I need the front housing of a robot's head, a thin tablet that shows promotions. The datum is the centre of its front face.

A glass of 388 × 236 × 2 mm, with a 390 × 238 × 0.5 mm film on its front, must lie flush and be taped down all round. Behind it the display, 306 × 178 mm, is centred 6 mm higher than the datum; its front comes to 4 mm behind the face. A mounting plate, 380 × 214 mm, has its front 34 mm behind the face, and a 3 mm back panel closes the head at 40 mm. Four bosses, 14 mm in diameter and 28.5 mm long, will be bonded inside at (±178, ±95) and reach that plate. People touch and push it. 100 a year, with a small tooling budget.

At 100 a year an injection mould of this size doesn't pay, so the shell is vacuum formed from ABS over one tool, then routed and painted. Forming asks for draft and round edges: the sides have 3°, the front edge 8 mm and the corners 54 mm. The outside is 452 × 298 × 40 mm with a 3 mm wall.

The recess is 3 mm deep, the thickness of glass, film and a 0.5 mm foam tape together. Its floor is 391 × 239 mm, which gives the glass 1.5 mm all round, and its edge slopes so that the sheet follows and releases. A depth of 2.5 mm, for glass and film alone, would leave nothing for the tape, and the film would stand 0.5 mm proud of the face.

The floor lies 3 mm behind the face and the wall ends at 6 mm, so the display's front reaches into the window. That is why the window is 308 × 180 mm, 1 mm clear all round. At least 22 mm of floor remains for the glass's tape. Between wall and plate the bosses have 34 − 6 = 28 mm. At 28.5 mm they would hold the shell 0.5 mm too far forward, so their designer is asked to make them 28 mm long.

The model, in build123d:

```python
"""Head shell. Its open back is z = 0, so the datum, the centre of its front face, lies at z = 40; Y points up."""

import math
from build123d import *

def cos(angle):
    return math.cos(math.radians(angle))


def tan(angle):
    return math.tan(math.radians(angle))


WALL, DRAFT = 3, 3  # of the formed shells
HEAD_SIZE, HEAD_T, HEAD_R, HEAD_EDGE, HEAD_DROP = (452, 298), 40, 54, 8, 6
HEAD_FACE = (390, 238)
HEAD_FACE_R = 8
BORDER_T = 0.5
GLASS_T = 2
TAPE_T = 0.5  # foam tape under the glass
RECESS_DEPTH = BORDER_T + GLASS_T + TAPE_T
HEAD_DISPLAY = (306, 178, 15)


def tub(size, radius, height, edge, draft, inset=0):
    """A drafted block with round corners and a round top edge, standing on z = 0; inset gives the room inside its wall."""
    side = inset / cos(draft)
    with BuildPart() as part:
        with BuildSketch():
            RectangleRounded(size[0] - 2 * side, size[1] - 2 * side, radius - side)
        extrude(amount=height - inset, taper=draft)
        fillet(part.faces().sort_by(Axis.Z)[-1].edges(), edge - inset)
    return part.part


HEAD_RECESS = (HEAD_FACE[0] + 1, HEAD_FACE[1] + 1)
RECESS_SLOPE = 40  # the recess's edge is a slope
HEAD_WINDOW = (HEAD_DISPLAY[0] + 2, HEAD_DISPLAY[1] + 2)


def head_form(inset=0):
    """The head's outer body, with the recess for its glass; inset gives the room inside."""
    with BuildPart() as part:
        add(tub(HEAD_SIZE, HEAD_R, HEAD_T, HEAD_EDGE, DRAFT, inset))
        wider = inset * tan(RECESS_SLOPE / 2)
        with BuildSketch(Plane.XY.offset(HEAD_T - RECESS_DEPTH - inset)):
            RectangleRounded(HEAD_RECESS[0] + 2 * wider, HEAD_RECESS[1] + 2 * wider, HEAD_FACE_R + 0.5 + wider)
        extrude(amount=RECESS_DEPTH + 1, taper=RECESS_SLOPE - 90, mode=Mode.SUBTRACT)
    return part.part


def head_window():
    with BuildSketch() as sketch:
        with Locations((0, HEAD_DROP)):
            RectangleRounded(*HEAD_WINDOW, 4)
    return sketch.sketch


with BuildPart() as part:
    add(head_form())
    add(head_form(WALL), mode=Mode.SUBTRACT)
    extrude(head_window(), HEAD_T, mode=Mode.SUBTRACT)

result = part.part
```
